This part is the whole load-bearing body of a vented 1U shelf for 19-inch racks. It holds equipment that has no rack ears, and is fixed to the two front posts only.

Datum: the centre of the rack unit, on the posts' front faces.

- Post edges at 225 mm either side; M6 screw holes at ±232.55 mm across and ±15.875 mm in height.
- Front panel 482.6 mm wide, at most 43.7 mm high; unit height 44.45 mm, with neighbours above and below.
- Reach behind the datum: at most 450 mm.
- Equipment up to 400 × 350 × 30 mm, put in from the front; it must not slide off the front or rear.
- Load 15 kg, spread, staying within the unit; 250 N sideways without visible set.
- Floor at least 10% open, taking 8 mm ties.
- Mass at most 2.5 kg; indoor use; light grey.
- 20,000 a year, at low cost, with no tooling for this depth alone.

All the weight hangs on the front, about 17 N m a side, so the floor, walls and ears are one folded blank with no joints. It is 1.5 mm S355 steel, turret punched, folded on a press brake and powder coated. In 2 mm sheet it would weigh 2.9 kg.

The walls are full height for the first 150 mm, then taper to 9 mm as the moment falls. Each wall's lower bend stops at a round relief 15 mm behind the front, which leaves the ear's bend its full 43.6 mm.

Lips 9 mm high stiffen the deck's free edges and stop the equipment. The deck will still sag, so it starts 1 mm above the ears' lower edges and rises 0.5° to the rear. Whether that keeps it within the unit at 15 kg is to be tested.

Ninety slots of 25 × 10 mm open 11.6% of the deck and pass the ties. The 9 × 7 mm ear slots give the M6 screws play.

CAD program (FreeCAD, mm):

```python
"""Shelf. The left half is built and mirrored; the vents all slant one way, so they come last.

The front is at +y and z is up. The origin is at mid-depth, level with the ears' lower edges;
the brief's datum is at (0, 198.5, 21.8).
"""

import FreeCAD as App
import Part
from FreeCAD import Vector
from math import radians, sin, sqrt

T = 1.5  # thickness
BEND_R = T  # inside radius of all bends
BEND = BEND_R + T
RELIEF = BEND + T  # bend reliefs of the lips, measured from the outer faces
RELIEF_R = 1  # inside corners of those reliefs
CORNER_R = 2  # free corners of the ears, walls, deck and lips
PANEL_W = 482.6
POST_GAP = 450
POST_PLAY = 0.5  # between each ear's bend and the edge of its post
HEIGHT = 43.6
RACK_PITCH_X = 465.1
RACK_PITCH_Z = 31.75
EAR_SLOT_L, EAR_SLOT_W = 9, 7
BODY_W = POST_GAP - 2 * (BEND_R + POST_PLAY)
WALL_X = -BODY_W / 2
DECK_W = BODY_W - 2 * T  # clear between the walls
DEPTH = 400
FRONT, REAR = DEPTH / 2, -DEPTH / 2
WALL_FULL_L = 150  # the walls keep their full height this far behind the ears
TAPER_Y = FRONT - WALL_FULL_L
LIP_H = 9  # both lips and the wall tips
FRONT_LIP_W = 420
CORNER_GAP = 1  # between the rear lip and each wall
REAR_LIP_W = DECK_W - 2 * CORNER_GAP
DECK_Z = 1  # its underside at the front, above the ears' lower edges
RAKE = 0.5  # degrees by which it rises to the rear
PRESET = App.Placement(
    Vector(0, 0, DECK_Z), App.Rotation(Vector(1, 0, 0), -RAKE), Vector(0, FRONT, 0)
)
TIP_Z = DECK_Z + DEPTH * sin(radians(RAKE)) + LIP_H
ROOT_D = 6  # a slit runs from it to the deck's front edge
ROOT_Y = FRONT - 12
ROOT_NOTCH = BEND + ROOT_D / 2  # the deck's edge at the slit, from the wall's outer face
VENT_L, VENT_W = 25, 10
VENT_ANGLE = 135
VENT_PITCH = 40
VENT_COLUMNS, VENT_ROWS = 10, 9
HOOK_D = 3
HOOK_Y, HOOK_Z = REAR + 18, 8  # clear of the bend, to be punched in the flat

X, Y, Z = Vector(1, 0, 0), Vector(0, 1, 0), Vector(0, 0, 1)


def fold(corner, x_dir, y_dir, leg_x, leg_y):
    """Section of a square bend, with its outer corner at the given point."""

    def at(x, y):
        return corner + x_dir * x + y_dir * y

    outer = BEND - BEND * sqrt(0.5)
    inner = BEND - BEND_R * sqrt(0.5)
    wire = Part.Wire(
        [
            Part.makePolygon([at(BEND, 0), at(leg_x, 0), at(leg_x, T), at(BEND, T)]),
            Part.Arc(at(BEND, T), at(inner, inner), at(T, BEND)).toShape(),
            Part.makePolygon([at(T, BEND), at(T, leg_y), at(0, leg_y), at(0, BEND)]),
            Part.Arc(at(0, BEND), at(outer, outer), at(BEND, 0)).toShape(),
        ]
    )
    return Part.Face(wire)


def slot(length, width, placement):
    """Cutter for a slot through the sheet, centred and lying along the placement's x."""
    x, r = (length - width) / 2, width / 2
    wire = Part.Wire(
        [
            Part.LineSegment(Vector(-x, -r, 0), Vector(x, -r, 0)).toShape(),
            Part.Arc(Vector(x, -r, 0), Vector(x + r, 0, 0), Vector(x, r, 0)).toShape(),
            Part.LineSegment(Vector(x, r, 0), Vector(-x, r, 0)).toShape(),
            Part.Arc(Vector(-x, r, 0), Vector(-x - r, 0, 0), Vector(-x, -r, 0)).toShape(),
        ]
    )
    cutter = Part.Face(wire).extrude(Z * T)
    cutter.Placement = placement
    return cutter


def edges_at(part, *points):
    """The edge nearest to each point."""
    return [
        min(part.Edges, key=lambda edge: edge.CenterOfMass.distanceToPoint(Vector(*point)))
        for point in points
    ]


def half_tray():
    """The left half of the deck with its wall and lips, lying level."""
    # Deck and wall, from the rear edge to the front lip's relief
    tray = fold(Vector(WALL_X, REAR, 0), X, Z, BODY_W / 2, HEIGHT).extrude(Y * (DEPTH - RELIEF))

    # The rear lip's relief, and the hook hole
    relief = Part.makeBox(-WALL_X, 2 * RELIEF, 2 * BEND, Vector(WALL_X, REAR - RELIEF, -BEND))
    relief = relief.makeFillet(RELIEF_R, edges_at(relief, (WALL_X / 2, REAR + RELIEF, BEND)))
    hook_hole = Part.makeCylinder(HOOK_D / 2, T, Vector(WALL_X, HOOK_Y, HOOK_Z), X)
    tray = tray.cut(relief).cut(hook_hole)

    # Slit that parts the deck from the ear's root
    slit_y = ROOT_Y - ROOT_D / 2
    slit = Part.makeBox(
        2 * ROOT_NOTCH, 2 * (FRONT - slit_y), BEND, Vector(WALL_X - ROOT_NOTCH, slit_y, 0)
    )
    slit = slit.makeFillet(ROOT_D / 2, edges_at(slit, (WALL_X + ROOT_NOTCH, slit_y, BEND / 2)))
    tray = tray.cut(slit)

    # Front lip
    front_lip = fold(Vector(0, FRONT, 0), Z, -Y, LIP_H, RELIEF).extrude(X * (-FRONT_LIP_W / 2))

    # Rear lip, which reaches over its relief toward the wall
    rear_lip = fold(Vector(0, REAR, 0), Y, Z, RELIEF, LIP_H).extrude(X * (-REAR_LIP_W / 2))
    relief = Part.makeBox(2 * RELIEF, DEPTH / 2, 2 * BEND, Vector(WALL_X - RELIEF, REAR, -BEND))
    relief = relief.makeFillet(RELIEF_R, edges_at(relief, (WALL_X + RELIEF, REAR / 2, BEND)))
    rear_lip = rear_lip.cut(relief)
    tray = tray.fuse(front_lip).fuse(rear_lip).removeSplitter()

    # Free corners of the lips and the deck, and inside corners where the lips leave the deck
    tray = tray.makeFillet(
        CORNER_R,
        edges_at(
            tray,
            (-FRONT_LIP_W / 2, FRONT - T / 2, LIP_H),
            (-REAR_LIP_W / 2, REAR + T / 2, LIP_H),
            (WALL_X + ROOT_NOTCH, FRONT - RELIEF, T / 2),
        ),
    )
    return tray.makeFillet(
        RELIEF_R,
        edges_at(
            tray,
            (-FRONT_LIP_W / 2, FRONT - RELIEF, T / 2),
            (WALL_X + RELIEF, REAR + RELIEF, T / 2),
        ),
    )


shelf = half_tray()
shelf.Placement = PRESET

# The wall's level top and its taper
above_wall = Part.makePolygon(
    [
        Vector(0, REAR, TIP_Z),
        Vector(0, TAPER_Y, HEIGHT),
        Vector(0, FRONT, HEIGHT),
        Vector(0, FRONT, 2 * HEIGHT),
        Vector(0, REAR, 2 * HEIGHT),
        Vector(0, REAR, TIP_Z),
    ]
)
shelf = shelf.cut(Part.Face(above_wall).extrude(X * WALL_X))

# Ear, folded outward, with its screw slots
ear = fold(
    Vector(WALL_X + T, FRONT, 0), -X, -Y, (PANEL_W - DECK_W) / 2, FRONT - ROOT_Y
).extrude(Z * HEIGHT)
ear = ear.makeFillet(
    CORNER_R,
    edges_at(
        ear,
        (-PANEL_W / 2, FRONT - T / 2, 0),
        (-PANEL_W / 2, FRONT - T / 2, HEIGHT),
    ),
)
for z in (HEIGHT / 2 - RACK_PITCH_Z / 2, HEIGHT / 2 + RACK_PITCH_Z / 2):
    place = App.Placement(Vector(-RACK_PITCH_X / 2, FRONT, z), App.Rotation(X, 90))
    ear = ear.cut(slot(EAR_SLOT_L, EAR_SLOT_W, place))
shelf = shelf.fuse(ear).removeSplitter()

# Round relief behind the ear, and the wall's free corners
place = PRESET * App.Placement(Vector(WALL_X, ROOT_Y, 0), App.Rotation(Y, 90))
shelf = shelf.cut(slot(2 * BEND + ROOT_D, ROOT_D, place)).removeSplitter()
shelf = shelf.makeFillet(
    CORNER_R,
    edges_at(
        shelf,
        (WALL_X + T / 2, ROOT_Y + ROOT_D / 2, 0),
        (WALL_X + T / 2, REAR, TIP_Z),
    ),
)

shelf = shelf.fuse(shelf.mirror(Vector(0, 0, 0), X)).removeSplitter()

# Vents
vents = []
for column in range(VENT_COLUMNS):
    for row in range(VENT_ROWS):
        centre = Vector(
            (column - (VENT_COLUMNS - 1) / 2) * VENT_PITCH,
            (row - (VENT_ROWS - 1) / 2) * VENT_PITCH,
            0,
        )
        place = PRESET * App.Placement(centre, App.Rotation(Z, VENT_ANGLE))
        vents.append(slot(VENT_L, VENT_W, place))
shelf = shelf.cut(Part.makeCompound(vents))

result = shelf
Part.show(result)
```
